- Spacer on a robot joint's motor shaft, between the motor's rotor and the rear ball bearing. It sets the shaft's end play to 0.02 to 0.04 mm.
- Datum: the shaft's axis, and the rotor's end face.
- Shaft: 30.01 mm across, ground.
- Rotor: a ring with a 40 mm bore, glued on the shaft.
- Bearing 6806, 30 × 42 × 7 mm, starts 5 mm from the datum. Only its inner ring turns with the shaft; that ring is 33.8 mm across outside.
- A fixed plate round the bearing comes down to 4.5 mm from the datum, from 42 mm across outward.
- Turns at up to 3,030 rpm and passes on the reducer's axial thrust.
- 3,000 a year.

It has to bear on the rotor at one end and on the bearing's inner ring alone at the other, so it is a stepped ring, turned from 6061-T6 bar. The wide part is 44 mm across and overlaps the rotor's face by 2 mm all round. At that width the full length would run into the fixed plate, so beyond 4 mm it is cut down to 33.6 mm. This leaves 0.5 mm to the plate and touches only the inner ring. The 29.98 mm bore is a press fit on the shaft. Bearings and rotors vary in length, so the narrow end is faced to suit each joint; aluminium makes that a quick cut.

The model is the blank, 5.5 mm long, of which 1.5 mm is narrow. The nominal 5 mm would be too short. Each of the shaft's two bearings may be 0.12 mm narrower than its nominal 7 mm, and the ring must make that up: 5 + 0.24 - 0.02 is 5.22 mm, and facing can't add length. The other 0.28 mm is for a short rotor. With everything at its nominal size, 0.52 to 0.54 mm comes off. The bore's chamfer at the narrow end is 0.8 mm, so that some of it is left after that cut.

The model, in FreeCAD:

```python
"""Large rotor ring."""

import math
import FreeCAD as App
import Part
from FreeCAD import Vector

EDGE = 0.3
FACING = 0.5  # spare length at the narrow end
BEARING_WIDTH = 7
BEARING_RING = 1.8
MAGNET_OVERHANG = 2
WINDING_ROOM, PLATE_SPIGOT, PLATE_LIP = 1.5, 4, 2.5

# J1 to J3
WINDING = 5
ROTOR_BORE = 40
JOURNAL = 30
PLATE = 6


def chamfered(corners):
    """An outline from corners (r, z) or (r, z, chamfer)."""
    outline = []
    for k, (r, z, *size) in enumerate(corners):
        if not size:
            outline.append((r, z))
            continue
        for near in (corners[k - 1], corners[(k + 1) % len(corners)]):
            share = size[0] / math.dist((r, z), near[:2])
            outline.append((r + (near[0] - r) * share, z + (near[1] - z) * share))
    return outline


def section(corners):
    """Half section of a round piece."""
    points = [Vector(r, 0, z) for r, z in chamfered(corners)]
    return Part.Face(Part.makePolygon(points + points[:1]))


def rotor_ring_section():
    """The blank, from the rotor's end face, z = 0. Its narrow end reaches past the bearing's nominal place, and is faced to leave the shaft 0.02 to 0.04 of end play; the chamfer there is deep enough to outlast that."""
    bore, inner_ring = (JOURNAL - 0.02) / 2, JOURNAL / 2 + BEARING_RING
    room = WINDING + WINDING_ROOM + PLATE_SPIGOT + PLATE - PLATE_LIP - BEARING_WIDTH - MAGNET_OVERHANG
    step, length = room - 1, room + FACING
    return [(bore, 0, EDGE), (ROTOR_BORE / 2 + 2, 0, EDGE), (ROTOR_BORE / 2 + 2, step), (inner_ring, step), (inner_ring, length), (bore, length, EDGE + FACING)]


corners = rotor_ring_section()

result = section(corners).revolve(Vector(0, 0, 0), Vector(0, 0, 1), 360)
Part.show(result)
```
